If a robot's drive fails to stop, this piece, which turns with the turntable, hits a fixed steel tongue. The tongue is meant to bend and be replaced; this piece is not.

Datum: the turntable's underside, depths counted downward.

- Its centre is 148 mm from the turning axis.
- The turntable offers a bore 42 mm across and 5 mm deep, with an M16 thread beyond it.
- The tongue lies at depths 15 to 40 mm. Meet it over at least 20 mm.
- A fixed-on reducer flange, 250 mm across, fills depths 0 to 15 round the turning axis.
- The base's wall stands 174 mm from the axis, and its casting rises to depth 58. Everything that turns must clear both.
- 17 kN often, without a mark; 36 kN in a full-speed run; 60 kN without failure.
- 300 a year.

The 60 kN case sets the size. The tongue touches the pin over 23 mm, centred 14.5 mm below the collar, so the root sees 60 kN x 14.5 mm = 870 N m. A 28 mm pin with an 18 mm bore has a modulus of 1,787 mm³: 487 MPa. The screw's preload squeezes the pin as well, by 107 kN / 361 mm² = 296 MPa, which makes 783 MPa on the side away from the tongue. Heat-treated 42CrMo4 yields at about 650 MPa in this size, so at 60 kN that side yields at its surface. The pin still doesn't fail: the whole section yields at 2,687 mm³ x 650 MPa = 1,747 N m, of which preload and shear leave about 1,000 N m. Yielding slackens the screw, so renew it after such a blow. In a full-speed run, 36 kN gives 292 + 296 = 588 MPa, and the pin stays as it is. Turning it from treated bar avoids distortion afterwards.

The bore takes an M16 screw from below. Its head ends at depth 54, clear of the casting.

The collar fills the 42 mm seat and leaves 2 mm to the reducer's flange. It also resists tipping: 60 kN x 31.5 mm = 1.9 kN m, against 107 kN of screw preload x 21 mm = 2.2 kN m. It stands 12 mm proud of the turntable, which keeps the pin's bending length short and still passes 3 mm over the tongue.

The model, in build123d:

```python
"""Stop pin, drawn where it stands in the robot.

z counts upward from the base's foot, and the turntable's underside lies at z = 175; the turning axis is x = y = 0.
The table of turned pieces holds others of the robot too; only the pin is built.
"""

import math
from typing import NamedTuple
from build123d import *

class Side(NamedTuple):
    """A side of a piece: u and v lie in it, levels count along w, and it looks toward way * w."""

    u: Vector
    v: Vector
    w: Vector
    way: int = 1
    origin: Vector = Vector()

    @property
    def out(self):
        return self.w * self.way

    @property
    def back(self):
        return self._replace(way=-self.way)

    def point(self, u, v, level):
        return self.origin + self.u * u + self.v * v + self.w * level

    def plane(self, level, u=0, v=0):
        return Plane(self.point(u, v, level), x_dir=self.u, z_dir=self.out)


EX, EY, EZ = Vector(1, 0, 0), Vector(0, 1, 0), Vector(0, 0, 1)
RIGHT, REAR, TOP = Side(EY, EZ, EX), Side(EX, EZ, EY), Side(EX, EY, EZ)
FRONT = REAR.back
UNDER = TOP.back


def polar(r, angle, u=0, v=0):
    return (u + r * math.cos(math.radians(angle)), v + r * math.sin(math.radians(angle)))


def circle_of(pcd, count, start=0, u=0, v=0):
    return [polar(pcd / 2, start + 360 * k / count, u, v) for k in range(count)]


class Disc(NamedTuple):
    d: float
    u: float = 0
    v: float = 0


class Slot(NamedTuple):
    """A slot along u."""

    d: float
    travel: float
    u: float = 0
    v: float = 0


class Holes(NamedTuple):
    """kind: drill, sink (flat floor), ream or tap; point: of the drill, in degrees."""

    name: str
    side: Side
    points: list
    top: float
    depth: float
    d: float
    kind: str = "drill"
    through: bool = False
    pitch: float = 0
    point: float = 140


METRIC = {2.5: (0.45, 4.5, 2, 2.9, 6), 3: (0.5, 5.5, 2.5, 3.4, 6), 4: (0.7, 7, 3, 4.5, 8), 5: (0.8, 8.5, 4, 5.5, 10), 6: (1, 10, 5, 6.6, 11),
          8: (1.25, 13, 6, 9, 15), 10: (1.5, 16, 8, 11, 18), 12: (1.75, 18, 10, 13.5, 20), 16: (2, 24, 14, 18, 26)}


class Bolts(NamedTuple):
    """A set of screws: their heads bear at the level seat, their threads start at the level joint."""

    side: Side
    points: list
    m: float
    length: float
    seat: float
    joint: float

    def tapped(self, through=0):
        pitch = METRIC[self.m][0]
        depth = through or math.ceil(self.length - abs(self.seat - self.joint) + 2 * pitch)
        return Holes(f"M{self.m} threads", self.side, self.points, self.joint, depth, self.m, "tap", bool(through), pitch)

    def clear(self, top=None, bottom=None):
        top, bottom = self.seat if top is None else top, self.joint if bottom is None else bottom
        side = self.side if (top - bottom) * self.side.way > 0 else self.side.back
        return Holes(f"holes for M{self.m}", side, self.points, top, abs(top - bottom), METRIC[self.m][3], "drill", True)

    def sunk(self, top, d=0):
        return Holes(f"seats of the M{self.m} heads", self.side, self.points, top, abs(top - self.seat), d or METRIC[self.m][4], "sink")


class Servo(NamedTuple):
    """An AC servo motor with brake and absolute encoder, to the usual flange sizes."""

    rating: str
    flange: float
    pilot: float
    pilot_height: float
    pcd: float
    screw: float
    plate: float
    shaft: float
    reach: float
    key: tuple  # DIN 6885: width, height over the shaft, length
    lengths: tuple  # stator with flange, brake, encoder
    grams: tuple  # stator, rotor, brake, encoder
    tail_sockets: bool = False  # its sockets look to the rear, for a motor that lies deep in a housing


ELBOW_OFFSET = 135
WRIST_LENGTH = 110
SLIP = 0.04  # off a pilot, for its fit in an H7 seat
RUN = 0.1  # between the fixed and the turning part of a unit
PRESS = 0.02  # on a seat for a bearing ring or a dowel
BOND = 0.02  # play round a small bearing ring that is set in retaining compound
END_PLAY = 0.5  # behind that ring
CORNER_LEAD = 2.1
SERVO_130 = Servo("AC servo motor 3 kW 400 V, 9.55 N m, 130 flange, shaft seal, 24 V brake, PTC thermal protector, 17 bit absolute encoder", 130, 110, 6, 145, 8, 12, 22, 45, (6, 2.5, 25), (135, 40, 30), (6600, 2400, 1700, 300))
STOP_AT, STOP_PIN, STOP_PIN_END, STOP_COLLAR, STOP_COLLAR_Z = (0, -148), 28, 137, 42, (163, 180)
R1_INPUT = 74
R1_BORE = 47
MODULE = 2
GEAR_TEETH = 72
PINION_TEETH = 24
MOTOR_1_Y, MOTOR_1_FACE = MODULE * (GEAR_TEETH + PINION_TEETH) / 2, 246
GEAR_UNDER, GEAR_TOP, GEAR_SEAT = 190, 208, 193
GEAR_BEARING, GEAR_BEARING_Z = (80, 100, 10), 212
TUBE_1, TUBE_1_BORE, TUBE_1_TOP, CELLAR_ROOF = 45, 40, 254, 92
TUBE_1_BOLTS = Bolts(UNDER, circle_of(60, 4, 45), 5, 14, CELLAR_ROOF - 5, CELLAR_ROOF)
PINION_BOLT = Bolts(UNDER, [(0, MOTOR_1_Y)], 6, 20, 197.5, 201)
AXIS_4 = (0, ELBOW_OFFSET)
R4_OUTPUT = 97
R4_INPUT = 54
R4_BORE = 36
R4_SEAT = -123
R4_FACE = R4_SEAT - 25
R4_END = R4_SEAT + 39.5
FLANGE_4_D, FLANGE_4_FACE, FLANGE_4_PILOT = 146, -165, 90
TUBE_4, TUBE_4_BORE, TUBE_4_END = 34, 30, -58
TUBE_4_BOLTS = Bolts(FRONT, circle_of(47, 3, 90, *AXIS_4), 3, 10, FLANGE_4_FACE - 7, FLANGE_4_FACE - 3)
BELT_PITCH = 5
BELT_LAND = 0.57
PULLEY_FACE = 11
BIG_TEETH = 40
BELT_4_Y = R4_END + PULLEY_FACE / 2 + 5
PULLEY_4_BOLTS = Bolts(REAR, circle_of(45, 6, 0, *AXIS_4), 4, 20, R4_END + 16, R4_END)
SEAM = 78
WRIST_BEARING, WRIST_BEARING_X = (80, 100, 10), -64
WRIST_HALF, TRUNNION_BORE, TRUNNION_PILOT = 47, 40, 52
TRUNNION_PLAY = 0.3  # round its pilot: it finds its place by its bearing before its screws are tightened, and so does not strain reducer 5
WRIST_UNDER = -74
WRIST_HUB = 78
R6_BODY = 70
R6_FACE = -100
R6_SEAT = -88
R6_TOP = -60
WAVE_SEAT = -55
WAVE_HUB = 21
CAN_FLANGE, CAN_PILOT, CAN_STEP, CAN_D, CAN_TOP = 102, 76, -48, 58, -10
STATOR = 50
STATOR_Z = (-42, -28)
ROTOR_BORE = 26
SHAFT_BEARING, LOW_BEARING_Z, TOP_BEARING_Z, PLATE_6_TOP = (10, 19, 5), -49.5, -22, -52  # 6800
SHAFT_SEAL = (10, 18, 4)  # keeps the grease from winding, brake and encoder
BRAKE_6_L = 25
ENCODER_6_L = 13
BRAKE_BOLTS = Bolts(TOP, circle_of(40, 3, 90), 3, 30, CAN_TOP + BRAKE_6_L, CAN_TOP)
ENCODER_BOLTS = Bolts(TOP, circle_of(23, 2), 2.5, 16, BRAKE_BOLTS.seat + ENCODER_6_L, BRAKE_BOLTS.seat)
WAVE_END = 8
BRAKE_END = 6
WAVE_UNDER, WAVE_RECESS, WAVE_WASHER = -72, (13, 2), (12, 3.4, 1.5)  # an end screw draws the wave generator up against the shaft's shoulder
WAVE_BOLT = Bolts(UNDER, [(0, 0)], 3, 10, WAVE_UNDER + WAVE_RECESS[1] - WAVE_WASHER[2], WAVE_UNDER + WAVE_RECESS[1] + 0.5)
FLANGE_D = 63
FLANGE_RECESS = 31.5
FLANGE_PILOT = 24
ADAPTER_D, ADAPTER_UNDER, TOOL_SHAFT_D, TOOL_SHAFT_END = 64, -125, 34, -222
TOOL_HUB_D, TOOL_HUB_TOP, BEAM_TOP, BEAM_PILOT = 92, -199, -256, 38
HUB_PLAY = 0.08


def rim(side, level, shape):
    """The wire of a disc, a slot or an outline."""
    if isinstance(shape, Disc):
        return Wire.make_circle(shape.d / 2, side.plane(level, shape.u, shape.v))
    if isinstance(shape, Slot):
        r, a = shape.d / 2, shape.travel / 2
        p = [side.point(shape.u + u, shape.v + v, level) for u, v in ((-a, -r), (a, -r), (a + r, 0), (a, r), (-a, r), (-a - r, 0))]
        return Wire([Edge.make_line(*p[:2]), Edge.make_three_point_arc(*p[1:4]), Edge.make_line(*p[3:5]), Edge.make_three_point_arc(p[4], p[5], p[0])])
    corners, bends = [side.point(u, v, level) for u, v, _ in shape], []
    for k, (corner, (_, _, r)) in enumerate(zip(corners, shape)):
        a, b = ((other - corner).normalized() for other in (corners[k - 1], corners[(k + 1) % len(corners)]))
        half = math.radians(a.get_angle(b)) / 2
        leg = r / math.tan(half)
        bends.append((corner + a * leg, corner + (a + b).normalized() * (r / math.sin(half) - r) if r else None, corner + b * leg))
    edges = []
    for (start, middle, end), following in zip(bends, bends[1:] + bends[:1]):
        edges += [Edge.make_three_point_arc(start, middle, end)] if middle is not None else []
        edges.append(Edge.make_line(end, following[0]))
    return Wire(edges)


def sketch(side, level, shape, *holes):
    return Face(rim(side, level, shape), [rim(side, level, hole) for hole in holes])


def spun(side, profile, u=0, v=0, mode=Mode.ADD):
    """Revolves a profile of (radius, level, rounding) about the side's axis through u, v."""
    cut = Side(side.u, side.w, side.v, 1, side.point(u, v, 0))
    return revolve(sketch(cut, 0, [(*p, 0)[:3] for p in profile]), Axis(cut.origin, side.w), mode=mode)


class Turned(NamedTuple):
    """A turned piece: its outside and its bore as (diameter, level), both from the lower level to the higher."""

    side: Side
    outside: list
    bore: list = []
    at: tuple = (0, 0)


def stepped(*steps, edge=0.5, bore=False):
    """A profile from steps (diameter, from, to), with its outer corners chamfered."""
    points, sense = [], -1 if bore else 1
    for k, (d, start, end) in enumerate(steps):
        before, after = (steps[j][0] if 0 <= j < len(steps) else None for j in (k - 1, k + 1))
        free = [d > 0 and (other is None or (d - other) * sense > 2 * edge) and not (bore and other == 0) for other in (before, after)]
        points += [(d - 2 * edge * sense, start), (d, start + edge)] if free[0] else [(d, start)]
        points += [(d, end - edge), (d - 2 * edge * sense, end)] if free[1] else [(d, end)]
    return points


def turn(piece):
    """Revolves a turned piece, and takes its bore out."""
    for profile, mode in ((piece.outside, Mode.ADD), (piece.bore, Mode.SUBTRACT)):
        runs = [[]]
        for d, level in profile:
            runs[-1].append((d / 2, level)) if d else runs.append([])
        for run in filter(None, runs):
            spun(piece.side, [(0, run[0][1]), *run, (0, run[-1][1])], *piece.at, mode)


def tip_circle(teeth):
    return MODULE * (teeth + 2)


def pulley_circle(teeth):
    return teeth * BELT_PITCH / math.pi - 2 * BELT_LAND


PINION_FLOOR, PINION_TOP = PINION_BOLT.joint - 0.5, MOTOR_1_FACE - SERVO_130.pilot_height  # the hub is 0.5 longer than its seat: the end screw clamps it on the shaft's shoulder
GEAR_HUB_TOP = GEAR_BEARING_Z + GEAR_BEARING[2]
PULLEY_4_TEETH_FROM, PULLEY_4_END = BELT_4_Y - PULLEY_FACE / 2, PULLEY_4_BOLTS.seat
SHAFT_6_ENDS, LOW_BEARING_TOP = (WAVE_BOLT.joint, ENCODER_BOLTS.seat - 2), LOW_BEARING_Z + SHAFT_BEARING[2]
SHAFT_SEAT, RING_SEAT = SHAFT_BEARING[0] - BOND, SHAFT_BEARING[1] + BOND
TOP_BEARING_FLOOR, PLATE_6_UNDER, SHAFT_SEAL_Z = TOP_BEARING_Z + SHAFT_BEARING[2] + END_PLAY, R6_TOP + END_PLAY, WAVE_SEAT + END_PLAY
TURNED = {
    "cable_tube_1": Turned(TOP, stepped((72, TUBE_1_BOLTS.seat, CELLAR_ROOF), (TUBE_1 - SLIP, CELLAR_ROOF, TUBE_1_TOP), edge=1),
                           [(TUBE_1_BORE + 8, TUBE_1_BOLTS.seat), (TUBE_1_BORE, TUBE_1_BOLTS.seat + 4), (TUBE_1_BORE, TUBE_1_TOP - 4), (TUBE_1_BORE + 2, TUBE_1_TOP)]),
    "stop_pin": Turned(TOP, stepped((STOP_PIN, STOP_PIN_END, STOP_COLLAR_Z[0]), (STOP_COLLAR - SLIP, *STOP_COLLAR_Z)), stepped((METRIC[16][3], STOP_PIN_END, STOP_COLLAR_Z[1]), edge=0.3, bore=True), STOP_AT),
    "centre_gear": Turned(TOP, stepped((tip_circle(GEAR_TEETH), GEAR_UNDER, GEAR_TOP), (86, GEAR_TOP, GEAR_BEARING_Z), (GEAR_BEARING[0] + PRESS, GEAR_BEARING_Z, GEAR_HUB_TOP)),
                          stepped((R1_INPUT, GEAR_UNDER, GEAR_SEAT), (R1_BORE, GEAR_SEAT, GEAR_HUB_TOP), bore=True)),
    "pinion": Turned(TOP, stepped((tip_circle(PINION_TEETH), GEAR_UNDER - 1, GEAR_TOP + 1), (38, GEAR_TOP + 1, PINION_TOP - 1.5), (SERVO_130.shaft + 5.5, PINION_TOP - 1.5, PINION_TOP)),
                     stepped((30, GEAR_UNDER - 1, PINION_FLOOR), (SERVO_130.shaft, PINION_FLOOR, PINION_TOP), bore=True)),
    "transition_flange": Turned(REAR, stepped((FLANGE_4_PILOT - 2.5 * SLIP, FLANGE_4_FACE - 3, FLANGE_4_FACE), (FLANGE_4_D, FLANGE_4_FACE, R4_FACE + 3)),
                                stepped((TUBE_4, FLANGE_4_FACE - 3, R4_FACE), (R4_OUTPUT, R4_FACE, R4_FACE + 3), bore=True), AXIS_4),
    "cable_tube_4": Turned(REAR, stepped((56, TUBE_4_BOLTS.seat, TUBE_4_BOLTS.joint), (TUBE_4 - 0.1, TUBE_4_BOLTS.joint, TUBE_4_END)),
                           stepped((TUBE_4_BORE, TUBE_4_BOLTS.seat, TUBE_4_END), bore=True), AXIS_4),
    "pulley_4": Turned(REAR, stepped((57.5, R4_END - 3, PULLEY_4_TEETH_FROM), (pulley_circle(BIG_TEETH), PULLEY_4_TEETH_FROM, PULLEY_4_END), edge=0.3),
                       stepped((R4_INPUT, R4_END - 3, R4_END), (R4_BORE, R4_END, PULLEY_4_END), edge=0.3, bore=True), AXIS_4),
    "trunnion": Turned(RIGHT, stepped((87, -SEAM, WRIST_BEARING_X - WRIST_BEARING[2]), (WRIST_BEARING[0] + PRESS, WRIST_BEARING_X - WRIST_BEARING[2], WRIST_BEARING_X + 1),
                                      (WRIST_HUB, WRIST_BEARING_X + 1, -WRIST_HALF), (TRUNNION_PILOT - TRUNNION_PLAY, -WRIST_HALF, 4 - WRIST_HALF)),
                       stepped((TRUNNION_BORE, -SEAM, 4 - WRIST_HALF), edge=1.5, bore=True)),
    "motor_housing": Turned(TOP, stepped((CAN_FLANGE, R6_SEAT, WRIST_UNDER), (CAN_PILOT - RUN, WRIST_UNDER, CAN_STEP), (CAN_D, CAN_STEP, CAN_TOP)),
                            [(R6_BODY + 2 * CORNER_LEAD, R6_SEAT), (R6_BODY, R6_SEAT + CORNER_LEAD),
                             *stepped((R6_BODY, R6_SEAT, PLATE_6_TOP), (STATOR + 0.04, PLATE_6_TOP, STATOR_Z[1]), (47.5, STATOR_Z[1], TOP_BEARING_Z),
                                      (RING_SEAT, TOP_BEARING_Z, TOP_BEARING_FLOOR), (17, TOP_BEARING_FLOOR, CAN_TOP), edge=0.3, bore=True)[2:]]),
    "bearing_plate": Turned(TOP, stepped((R6_BODY - SLIP, PLATE_6_UNDER, PLATE_6_TOP), (30, PLATE_6_TOP, LOW_BEARING_TOP)),
                            stepped((WAVE_HUB + 3, PLATE_6_UNDER, SHAFT_SEAL_Z), (SHAFT_SEAL[1], SHAFT_SEAL_Z, SHAFT_SEAL_Z + SHAFT_SEAL[2]),
                                    (16.5, SHAFT_SEAL_Z + SHAFT_SEAL[2], LOW_BEARING_Z), (RING_SEAT, LOW_BEARING_Z, LOW_BEARING_TOP), edge=0.3, bore=True)),
    "rotor_shaft": Turned(TOP, stepped((WAVE_END - PRESS, SHAFT_6_ENDS[0], WAVE_SEAT), (SHAFT_SEAT, WAVE_SEAT, LOW_BEARING_TOP), (12, LOW_BEARING_TOP, STATOR_Z[0] - 1),
                                       (ROTOR_BORE - SLIP, STATOR_Z[0] - 1, STATOR_Z[1] + 1), (12, STATOR_Z[1] + 1, TOP_BEARING_Z),
                                       (SHAFT_SEAT, TOP_BEARING_Z, TOP_BEARING_Z + SHAFT_BEARING[2]), (BRAKE_END - PRESS, TOP_BEARING_Z + SHAFT_BEARING[2], SHAFT_6_ENDS[1]), edge=0.3)),
    "tool_flange": Turned(TOP, stepped((FLANGE_D, -WRIST_LENGTH, R6_FACE)), stepped((FLANGE_RECESS, -WRIST_LENGTH, 6 - WRIST_LENGTH), (FLANGE_PILOT, 6 - WRIST_LENGTH, R6_FACE), edge=0.3, bore=True)),
    "tool_shaft": Turned(TOP, stepped((TOOL_SHAFT_D - HUB_PLAY, TOOL_SHAFT_END, ADAPTER_UNDER), (ADAPTER_D, ADAPTER_UNDER, -WRIST_LENGTH), (FLANGE_RECESS - SLIP, -WRIST_LENGTH, 5 - WRIST_LENGTH), edge=0.8)),
    "tool_hub": Turned(TOP, stepped((BEAM_PILOT - SLIP, BEAM_TOP - 4, BEAM_TOP), (TOOL_HUB_D, BEAM_TOP, TOOL_HUB_TOP), edge=1),
                       [(TOOL_SHAFT_D, TOOL_SHAFT_END), (TOOL_SHAFT_D, TOOL_HUB_TOP - 0.5), (TOOL_SHAFT_D + 1, TOOL_HUB_TOP)]),
}

with BuildPart() as pin:
    turn(TURNED["stop_pin"])

result = pin.part
```
